Design the rotating hub for a sprayer's driven wheel. Datum is the outer face of the outboard bearing; distances run inward.

- Bearings 25 x 52 x 15 on a fixed axle, at 0 to 15 mm and 52 to 67 mm. The inboard outer ring needs 0.2 mm of end room.
- Wheel plate, 10 mm thick, with a 60.3 mm centre hole: its inner face is at 15 mm, held by six M6 screws from outside on a 78 mm circle.
- Gear case from 40 mm on, with a shaft seal for 70 mm at 40.5 to 48.5 mm.
- Output gear, 65 mm bore, 15 mm wide, at 49.5 to 64.5 mm, with an 8 x 7 x 14 key; it goes on from the inboard end.

Peak torque is 150 N m. The wheel brings 1 kN of weight and 600 N sideways at 310 mm radius. 200 a year.

One turned piece of C45 keeps bearings, seal and gear on one axis. Diameters step up from the inboard end, 65 then 70 then 90 mm, so gear and seal slide on in order.

The side load makes 186 N m, or 3.6 kN on each bearing at 52 mm spacing. The load travels round the outer rings, so their seats are tight, at 51.98 mm. The inboard seat is 15.2 mm deep for the end room, and a 46 mm bore between them leaves shoulders.

The gear sits right over a bearing. A press fit there would pinch it, so the seat is 64.97 mm: a slip fit with room for retaining compound, which shares the torque with the key. The keyseat leaves only 2.5 mm of wall above the bearing, the thinnest place in the hub.

A 60 mm pilot centres the wheel. The 8 mm flange is tapped right through, so no nuts are needed near the case.

The model, in OpenSCAD:

```openscad
// Hub. z runs inward along the axle; the datum, the outer face of the outboard bearing, is at z = -43.

$fn = 192;
eps = 0.01;

RING_PRESS = 0.02;
KEY = [8, 7, 4];
HUB_BEARING = [25, 52, 15];
HUB_SEAL = [70, 85, 8];
HUB_FLOAT = 0.2;   // room behind the inner hub bearing
GEAR_PLAY = 0.03;  // gap for the output gear's retaining compound
HUB_FROM = -43;
HUB_TO = 24;
HUB_PILOT = 60;
HUB_FLANGE_D = 90;
HUB_FLANGE_T = 8;
HUB_GEAR_D = 65;
HUB_BORE = 46;
HUB_FACE = HUB_FROM + HUB_BEARING[2];
HUB_PCD = 78;
HUB_SCREWS = 6;
OUT_GEAR_Z = 6.5;
HUB_KEY_L = 14;
HUB_KEY_Z = 14.5;

// Cutter for a round-ended keyseat in a shaft of diameter d, on its +x side.
module keyseat(key, length, d, z) {
    translate([d / 2 - key[2], 0, z])
        rotate([90, 0, 90])
            linear_extrude(2 * key[1])
                hull()
                    for (side = [-1, 1])
                        translate([0, side * (length - key[0]) / 2])
                            circle(d = key[0]);
}

module hub_holes() {
    for (k = [0 : HUB_SCREWS - 1])
        rotate(360 * (k + 0.5) / HUB_SCREWS)
            translate([HUB_PCD / 2, 0, HUB_FACE - eps])
                cylinder(d = 6, h = HUB_FLANGE_T + 2 * eps);
}

// Half section (radius, z).
module hub_profile() {
    pilot = HUB_PILOT / 2;
    flange = HUB_FLANGE_D / 2;
    seal = HUB_SEAL[0] / 2;
    gear = (HUB_GEAR_D - GEAR_PLAY) / 2;
    seat = (HUB_BEARING[1] - RING_PRESS) / 2;
    back = HUB_FACE + HUB_FLANGE_T;
    outside = [
        [pilot - 0.8, HUB_FROM],
        [pilot, HUB_FROM + 0.8],
        [pilot, HUB_FACE],
        [flange, HUB_FACE],
        [flange, back],
        [seal, back],
        [seal, OUT_GEAR_Z - 1.5],
        [seal - 0.6, OUT_GEAR_Z],
        [gear, OUT_GEAR_Z],
        [gear, HUB_TO - 1],
        [gear - 0.5, HUB_TO]
    ];
    floor_z = HUB_TO - HUB_BEARING[2] - HUB_FLOAT;
    inside = [
        [seat + 0.5, HUB_FROM],
        [seat, HUB_FROM + 0.5],
        [seat, HUB_FACE],
        [HUB_BORE / 2, HUB_FACE],
        [HUB_BORE / 2, floor_z],
        [seat, floor_z],
        [seat, HUB_TO - 0.5],
        [seat + 0.5, HUB_TO]
    ];
    polygon(concat(outside, [for (i = [len(inside) - 1 : -1 : 0]) inside[i]]));
}

difference() {
    rotate_extrude() hub_profile();
    keyseat(KEY, HUB_KEY_L, HUB_GEAR_D, HUB_KEY_Z);
    hub_holes();
}
```
